A window cleaning robot has a long box between its two cleaning heads for the feed pump, two valves and two range finders. This part is the box's body, open toward the glass.

Datum: the centre of its rear face, which seats on the chassis.
- Chassis: M5 threads at ±94 mm across and ±34 mm up.
- The heads pass above and below when they lift; their edges come within 73.7 mm of the middle, and the upper one's within 69.9 mm when it nods by its full 4°. A lid laps over the body's sides and adds 1.5 mm to each.
- The lid's plane is 88 mm in front of the datum. It carries range finders 44 mm wide at ±210 mm across.
- The pump is 60 mm wide and stands 76 mm high on the rear wall; the valves stand 78 mm high at ±135 mm. A terminal block, 44 x 18 mm and 28 mm high, sits at -55 mm across and 38 mm up.
- Hoses and cables enter from behind through grommets for 12 mm holes.
- Separate caps close both ends.
- Spray and rain; contents about 1 kg. 40 a year.

This is a long box with one section throughout, so I fold it from one 1.9 mm sheet of 5052 and powder coat it. Four bends make the whole profile; the ends stay open for their caps.

The heads set the height. At 134 mm the shell reaches 67 from the middle, and with the lid 68.5, which leaves a lifted head about 5 mm to pass, but only 1.4 mm when the upper one nods fully. The two rear edges are bevelled.

The length is 504 mm, so the range finders at ±210 mm fit with room for the end caps' corner screws outside them. The sides stop 2.5 mm short of the lid's plane, to stay clear of the lid's own bends.

All holes lie in the flat rear face: mounting, end caps, pump, valves, a terminal block and six grommets. They are cut with the blank, so nothing is drilled after folding, and hoses and cables do not leave on the side that faces the spray.

The model, in FreeCAD:

```python
"""Pump box shell: x across, y (u) up, z (d) out from the glass. The centre of its rear face lies at (0, 0, 188)."""

import math
import FreeCAD as App
import Part
from FreeCAD import Vector

THIN = 1.9
THIN_R = 2
CLEAR = {3: 3.4, 3.5: 3.9, 4: 4.5, 4.2: 4.6, 5: 5.5, 6: 6.6, 8: 9, 12: 13}
GROMMET_HOLE = 12
SIDE_BOLT_X = 94
PUMP_BOX_L = 504
PUMP_BOX = [(100, 67), (162, 67), (188, 54)]  # half its section: d, u; low enough for a lifted head to nod beside it
PUMP_BOX_BACK, PUMP_BOX_FACE = PUMP_BOX[0][0], PUMP_BOX[2][0]
PUMP_BOX_BOLT_U, PUMP_BOX_SCREWS = 34, [(x, u) for x in (-244, 244) for u in (-36, 36)]
PUMP_BOX_PORTS = [(-160, -25), (160, -25), (-205, 22), (205, 22), (0, 38), (-180, 0)]
PUMP_HOLES, VALVE_X, VALVE_U, VALVE_HOLES = [(x, u) for x in (-40, 40) for u in (-16, 16)], 135, 22, (-10, 10)
JUNCTION_AT, JUNCTION_HOLES = (-55, 38), [(-15, 0), (15, 0)]


def moved(points, x, y):
    return [(a + x, b + y) for a, b in points]


def holes(points, d, z0, z1):
    return [Part.makeCylinder(d / 2, z1 - z0, Vector(x, y, z0)) for x, y in points]


def pump_box_section(inset):
    """Corners (u, d) of the pump box, from its open side round and back."""
    (d0, u0), (d1, u1), (d2, u2) = PUMP_BOX
    slant = math.atan2(u1 - u2, d2 - d1)
    half = [(u0 - inset, d0), (u1 - inset, d1 - inset * math.tan(slant / 2)), (u2 - inset * math.tan(math.pi / 4 - slant / 2), d2 - inset)]
    return half + [(-u, d) for u, d in half[::-1]]


section = pump_box_section(0) + pump_box_section(THIN)[::-1]
points = [Vector(-PUMP_BOX_L / 2, u, max(d, PUMP_BOX_BACK + THIN_R + 0.5)) for u, d in section]
shell = Part.Face(Part.makePolygon(points + points[:1])).extrude(Vector(PUMP_BOX_L, 0, 0))

# bends: outside, then inside
for inset, radius in ((0, THIN_R + THIN), (THIN, THIN_R)):
    corners = [Vector(0, u, d) for u, d in pump_box_section(inset)[1:-1]]
    edges = [e for e in shell.Edges if any(e.CenterOfMass.distanceToPoint(p) < 0.01 for p in corners)]
    shell = shell.makeFillet(radius, edges)

face = (PUMP_BOX_FACE - THIN - 1, PUMP_BOX_FACE + 1)
cutters = holes([(x, u) for x in (-SIDE_BOLT_X, SIDE_BOLT_X) for u in (-PUMP_BOX_BOLT_U, PUMP_BOX_BOLT_U)], CLEAR[5], *face)
cutters += holes(PUMP_BOX_SCREWS, CLEAR[3.5], *face)
cutters += holes(PUMP_BOX_PORTS, GROMMET_HOLE, *face)
cutters += holes(PUMP_HOLES + [(s * VALVE_X + x, VALVE_U) for s in (-1, 1) for x in VALVE_HOLES], CLEAR[4], *face)
cutters += holes(moved(JUNCTION_HOLES, *JUNCTION_AT), CLEAR[3], *face)

result = shell.cut(cutters)
Part.show(result)
```
